Drawers in a heated rack slide by hand and are then shaken for hours at up to 60 C, each between a left and a right guide, so 1,800 are needed a year. Each guide lies in an aluminium channel 6.7 mm wide, 12.2 mm high and 219 mm long, open toward the tray below a lip 2 mm deep along its top, and closed by a wall at the rear; measured from its front end and floor, M5 screws or spring plungers come through the side wall at 12 mm and, on the right only, at 185 mm, all 5 mm up. The tray is 112 mm wide between walls 117 mm apart; its edge is 6.8 mm thick, with its underside 1.5 mm up, and is pressed into the left guide with 15 N; drawer and plate weigh 4.35 N, and when open hang with their centre of mass 102 mm in front of the channel and 46 mm still inside.

Balls or rollers would be shaken for hours on the same spots, so the tray slides on plain PTFE, which needs no grease. The 15 N spread over some 210 x 6.8 mm are about 0.01 MPa, too little to make it creep.

The groove is 7 mm high, 0.2 mm more than the tray's edge. Its upper lip, 3.5 mm thick, keeps an open drawer from tipping: behind the front flare 4.35 x 105 / 40 = 11 N, shared by two guides. Both ends flare over 3 mm to lead the tray in.

PTFE grows far more than aluminium, about 204 x 0.00011 x 40 = 0.9 mm from the front screw to the rear end. The guide is therefore pinned only at the front. It is 216 mm long, which leaves 2.5 mm behind it, and the rear plunger stands in a slot of 9 x 5.3 mm.

A 5.3 mm hole near each end lets one pattern, turned round, serve left and right. Bars are sawn to length and milled, without a tool.

The part in CadQuery (millimetres):

```python
"""Guide. It serves on either side. The front plunger or a set screw pins it; the rear plunger stands in the slot.

Drawn as the right guide: x runs from its open side to the side wall, y to the rear from the middle of its length,
108.5 mm behind the channel's front end, and z up from the channel's floor.
"""

import cadquery as cq

TRAVEL = 172
SURROUND_Y = 23
SURROUND_T = 6
RACK_Y = SURROUND_Y + SURROUND_T
RACK_L = 219
GUIDE_W = 6.5
GUIDE_H = 12
GUIDE_L = RACK_L - 3
GROOVE_Z, GROOVE_H, GROOVE_DEEP, FLARE_L, FLARE_DOWN, FLARE_UP = 5, 7, 4.4, 3, 1, 2
GUIDE_Y = RACK_Y + 0.5 + GUIDE_L / 2
GUIDE_HOLE = 5.3
GUIDE_SLOT = 9
NOTCH_LEAD = 1
NOTCHES = [17, 17 + TRAVEL + NOTCH_LEAD]  # notches in the tray's right edge, from its front end, for the plungers' pins; the second also holds the open drawer, on the front plunger's pin
PLUNGER_YS = [SURROUND_Y + y + NOTCH_LEAD for y in NOTCHES]


def mirrored(*points):
    """The corners of an outline, from those of its right half."""
    return [*points, *[(-x, y) for x, y in reversed(points)]]


def groove_corners():
    """Along and up the guide; both ends are flared."""
    low, high, knee, end = GROOVE_Z - GROOVE_H / 2, GROOVE_Z + GROOVE_H / 2, GUIDE_L / 2 - FLARE_L, GUIDE_L / 2
    return mirrored((knee, low), (end, low - FLARE_DOWN), (end, high + FLARE_UP), (knee, high))


groove = cq.Workplane("YZ").polyline(groove_corners()).close().extrude(GROOVE_DEEP)

holes = (
    cq.Workplane("YZ")
    .pushPoints([(s * (GUIDE_Y - PLUNGER_YS[0]), GROOVE_Z) for s in (-1, 1)])
    .circle(GUIDE_HOLE / 2)
    .pushPoints([(PLUNGER_YS[1] - GUIDE_Y, GROOVE_Z)])
    .slot2D(GUIDE_SLOT, GUIDE_HOLE)
    .extrude(GUIDE_W)
)

result = (
    cq.Workplane("XY")
    .box(GUIDE_W, GUIDE_L, GUIDE_H, centered=(False, True, False))
    .edges("|Y")
    .fillet(0.5)
    .cut(groove)
    .cut(holes)
)
```
